- One of two bushes on which a small drone's camera tilts. Together they hold the angle that the pilot sets by hand, and they keep metal off the camera's bracket.
- Datum: the outer face of the camera hood's leg, at 0 on the tilt axis; outward is positive.
- A brass sleeve, 3 mm across, runs through along the axis to 3.8 mm and turns with the camera.
- The bracket's soft arm lies from 1 to 3 mm, with a 4 mm hole on the axis. The bush must stay in it without glue.
- The camera head weighs about 12 g. In a 50 g stop each bush takes 0.012 x 9.81 x 50 / 2 = 3 N.
- Outdoor use. Yearly need: 10,000.

Friction that stays even and a body that gives point to silicone, at Shore 50 A, pressed in a mould.

The bush is a spool. Its 4 mm neck fills the arm's hole, with a 5.6 mm flange on the inside and a 5.2 mm lip on the outside. The lip is 0.8 mm thick and soft enough to be pulled through the hole, after which it holds the bush in place. It also strips out of the mould, so no slide is needed.

Two squeezes make the grip. The bore is 2.75 mm, so the 3 mm sleeve stretches it by 0.25 mm. The flange is 0.2 mm thicker than the gap between arm and hood, so the hood's leg presses on it. How firmly this holds the tilt has to be tested. In a hard crash the camera may turn, and the pilot sets it again.

The model, in CadQuery:

```python
"""Camera damper. Drawn free: the sleeve widens its bore and the hood's leg, at z = 0, squeezes its flange. Their grip keeps the tilt."""

import cadquery as cq

CAMERA_W = 19.6
HOOD_WALL = 1.2
HOOD_IN = CAMERA_W / 2 + 0.02
HOOD_OUT = HOOD_IN + HOOD_WALL
ARM_IN = 12
ARM_T = 2
DAMPER_D, DAMPER_NECK, DAMPER_LIP, DAMPER_BORE, DAMPER_SQUEEZE = 5.6, 4, 0.8, 2.75, 0.2


inner, outer = ARM_IN - HOOD_OUT, ARM_IN + ARM_T - HOOD_OUT
damper = (
    cq.Workplane("XZ")
    .polyline([
        (DAMPER_BORE / 2, -DAMPER_SQUEEZE),
        (DAMPER_D / 2, -DAMPER_SQUEEZE),
        (DAMPER_D / 2, inner),
        (DAMPER_NECK / 2, inner),
        (DAMPER_NECK / 2, outer),
        (DAMPER_D / 2 - 0.2, outer),
        (DAMPER_D / 2 - 0.2, outer + DAMPER_LIP),
        (DAMPER_BORE / 2, outer + DAMPER_LIP),
    ])
    .close()
    .revolve(360, (0, 0, 0), (0, 1, 0))
    .faces("<Z").edges(cq.selectors.RadiusNthSelector(-1)).fillet(0.3)
    .faces(">Z").edges(cq.selectors.RadiusNthSelector(-1)).fillet(0.3)
)

result = damper
```
